Between a robot's side panels and its lid runs a visible collar. Heights are from the steel plate that carries it, x from the centre line, y rearwards, in mm.
- Screwed from below through the plate at (±142, −105) and (±140, 125).
- The lid, 10 N, is screwed on from beneath at (±118, −100), 36 up, and (±131, 60), 43 up.
- Outside: 401 wide at plate level, 360 wide 40 up. The top is 30 up at y −210 and rises 2.5 degrees rearwards; a handle folds onto it.
- Lower edge: 77 below the plate in front, rising to 2 above it from y −40 back.
- Front camera window: 150 × 60, centred 14 below the plate.
- Loudspeakers at (±126, −158) must be heard.
- A computer fills the middle. The handle's steel stand, 100 wide, rises at y 150 to 208 and takes all pushing loads.
- 1,000 a year.

This is a doubly curved, visible ring with eight screw points and little load. Injection-moulded ABS gives the surface and the bosses in one shot, with a 3 mm wall.

The mould opens upwards. The camera window and the sound slots face forwards and would lock the part in, so one slide at the front forms them all. The sound passes through twenty slanting slots a side, each 7 × 1.5 mm, too narrow for a finger.

On top, the ring keeps a ledge about 60 to 70 mm wide. That is enough to carry the lid's screw points, and it leaves the middle open for the computer. The rear is cut away round the handle's stand, so pushing never loads the plastic.

The four bosses to the plate are 9 mm across with 3.4 mm pilots. They are cored from above as well, so no thick plastic sinks, and the folded handle hides the openings. Long inside corners have a 1.5 mm radius.

The model, in CadQuery:

```python
"""Shoulder. Here z counts from the floor; the top of the plate that carries it is at z = 472."""

import math
import cadquery as cq

SIDES = (-1, 1)
FAR = 700
WALL = 3
CORNER = WALL / 2  # the radius in a moulding's inside corners
HULL = [(30, 214, -266, 262, 5, 4.6), (128, 213, -264, 262, 5, 4.6), (250, 211, -258, 260, 5, 4.6), (350, 209, -250, 257, 5, 4.6),
        (420, 207, -241, 253, 4.8, 4.5), (455, 205, -232, 249, 4.4, 4.3), (475, 199.5, -225, 243, 4.1, 4), (490, 190, -217, 234, 3.9, 3.8),
        (512, 180, -205, 222, 3.5, 3.6), (541, 173, -191, 210, 3, 3.4), (580, 166, -176, 198, 3, 3.3)]
WAIST_Y = 20
SHOULDER_SEAM = [(-262, 386), (-245, 395), (-218, 409), (-199, 424), (-172, 446), (-140, 462), (-100, 471), (-40, 474)]  # y, z
SHOULDER_Z = SHOULDER_SEAM[-1][1]
UPPER_WINDOW_HALF, UPPER_WINDOW_Z, BEZEL_Y = 75, (428, 488), -211
VENT_COUNT, VENT_FEET, VENT_STEP, VENT_SLANT = 10, [(168, 445), (176, 448)], (-1.4, 5), 48
LEDGE_TILT = math.radians(2.5)
LEDGE = cq.Plane((0, -210, 502), (1, 0, 0), (0, -math.sin(LEDGE_TILT), math.cos(LEDGE_TILT)))
LEDGE_WIDTH = 52
TOP_Z, TOP_TOP = 469, 472


def pegs(spots, d, low, high, draft=0):
    """Upright round bars between two heights relative to their spots, which widen upward by their draft."""
    length, foot = high - low, cq.Vector(0, 0, low)
    if draft:
        peg = cq.Solid.makeCone(d / 2, d / 2 + length * math.tan(math.radians(draft)), length, foot)
    else:
        peg = cq.Solid.makeCylinder(d / 2, length, foot)
    return cq.Workplane("XY").pushPoints(spots).eachpoint(lambda loc: peg.moved(loc))


def height_on(plane, y):
    return plane.origin.z + (y - plane.origin.y) * plane.yDir.z / plane.yDir.y


def under(plane, by=0):
    """All that lies more than by under a plane."""
    return cq.Workplane(plane).workplane(offset=-by).rect(2 * FAR, 2 * FAR).extrude(-FAR)


def hull_row(z):
    """The hull's sizes at a height, on a curve through the rows that never overshoots them."""
    rates = [[(v - u) / (b[0] - a[0]) for u, v in zip(a, b)] for a, b in zip(HULL, HULL[1:])]
    slopes = [rates[0], *([2 * p * q / (p + q) if p * q > 0 else 0 for p, q in zip(a, b)] for a, b in zip(rates, rates[1:])), rates[-1]]
    k = min(max(sum(row[0] <= z for row in HULL) - 1, 0), len(HULL) - 2)
    h = HULL[k + 1][0] - HULL[k][0]
    t = (z - HULL[k][0]) / h
    return [(1 + 2 * t) * (1 - t) ** 2 * a + t * (1 - t) ** 2 * h * p + t * t * (3 - 2 * t) * b + t * t * (t - 1) * h * q
            for a, b, p, q in zip(HULL[k], HULL[k + 1], slopes[k], slopes[k + 1])][1:]


def skin(z, turn, inset=0):
    """The point of the skin at a height and a bearing, inset square to the surface."""
    def spot(z, turn):
        half, front, rear, full_front, full_rear = hull_row(z)
        c, s = math.cos(turn), math.sin(turn)
        depth, full = (rear - WAIST_Y, full_rear) if s > 0 else (WAIST_Y - front, full_front)
        r = (abs(c) ** full + abs(s) ** full) ** (-1 / full)
        return cq.Vector(half * r * c, WAIST_Y + depth * r * s, z)
    normal = (spot(z, turn + 1e-4) - spot(z, turn - 1e-4)).cross(spot(z + 1, turn) - spot(z - 1, turn)).normalized()
    return spot(z, turn) - cq.Vector(normal.x, normal.y, 0) * (inset / (1 - normal.z ** 2))


def girth(z, inset=0, steps=20):
    """The level section at a height."""
    return cq.Wire.assembleEdges([
        cq.Edge.makeSpline([skin(z, math.pi * (half + k / steps), inset) for k in range(steps + 1)],
                           tangents=[cq.Vector(0, way, 0), cq.Vector(0, -way, 0)],
                           parameters=[float(k) for k in range(steps + 1)])
        for half, way in ((0, 1), (1, -1))])


def head(inset):
    return cq.Workplane(obj=cq.Solid.makeLoft([girth(z, inset) for z in range(380, HULL[-1][0] + 1, 10)]))


def below_seam():
    """All that lies under the shoulder's lower edge."""
    (y0, z0), (y1, z1) = SHOULDER_SEAM[:2]
    run = math.hypot(y1 - y0, z1 - z0)
    return (
        cq.Workplane("YZ", origin=(-FAR, 0, 0))
        .moveTo(y0, z0)
        .spline(SHOULDER_SEAM[1:], tangents=[((y1 - y0) / run, (z1 - z0) / run), (1, 0)], includeCurrent=True)
        .lineTo(FAR, SHOULDER_Z)
        .lineTo(FAR, -FAR)
        .lineTo(-FAR, -FAR)
        .lineTo(-FAR, z0)
        .close()
        .extrude(2 * FAR)
    )


SHOULDER_BOSSES = [(s * x, y, TOP_TOP) for s in SIDES for x, y in ((142, -105), (140, 125))]
LID_BOSSES = [(s * x, y, round(height_on(LEDGE, y) + 1)) for s in SIDES for x, y in ((118, -100), (131, 60))]
STAND_HALF = 50
STAND_Y = (150, 208)


def shoulder_form(inset):
    return head(inset).intersect(under(LEDGE, inset))


def window():
    """The sensor window, which widens to the front."""
    def section(by):
        return (
            cq.Sketch()
            .rect(2 * (UPPER_WINDOW_HALF - by), UPPER_WINDOW_Z[1] - UPPER_WINDOW_Z[0] - 2 * by)
            .vertices()
            .fillet(10 - by)
        )
    return (
        cq.Workplane("XZ", origin=(0, BEZEL_Y + 2.5, sum(UPPER_WINDOW_Z) / 2))
        .placeSketch(section(0.6 - 0.05), section(-0.6 - 0.05).moved(cq.Location(cq.Vector(0, 0, 47.5))))
        .loft(ruled=True)
    )


def vents(s):
    """The speaker slots of one side."""
    dx, dz = VENT_STEP
    return (
        cq.Workplane("XZ", origin=(0, -150, 0))
        .pushPoints([(s * (x + k * dx), z + k * dz) for x, z in VENT_FEET for k in range(VENT_COUNT)])
        .slot2D(7, 1.5, s * VENT_SLANT)
        .extrude(125)
    )


def ledge_opening():
    plan = girth(512, LEDGE_WIDTH + 5).translate(cq.Vector(0, 0, TOP_Z - 512))
    return cq.Workplane(obj=plan).toPending().extrude(80)


room = (
    shoulder_form(WALL)
    .faces(">Z").edges().fillet(CORNER)
    .cut(pegs(SHOULDER_BOSSES, 9, 0, 70, 0.6))
    .cut(pegs(LID_BOSSES, 10, -5, -1))
)

stand_notch = (
    cq.Workplane("XY")
    .box(2 * (STAND_HALF + 0.6), STAND_Y[1] - STAND_Y[0] + 10.6, 25, centered=(True, False, False))
    .translate((0, STAND_Y[0] - 10, 505))
)

part = (
    shoulder_form(0)
    .cut(below_seam())
    .cut(room)
    .union(pegs(LID_BOSSES, 10, -2.5, 0))
    .union(pegs([spot for spot in SHOULDER_BOSSES if spot[1] > 0], 8.9, 0, SHOULDER_Z - TOP_TOP + 1, 0.6))
    .cut(ledge_opening())
    .cut(pegs(SHOULDER_BOSSES, 3.4, 0, 15))
    .cut(pegs(SHOULDER_BOSSES, 4.6, 14, 64, 0.6))
    .cut(pegs(LID_BOSSES, 4.6, -8, 0))
    .cut(stand_notch)
    .cut(window())
)
for s in SIDES:
    part = part.cut(vents(s))

result = part
```
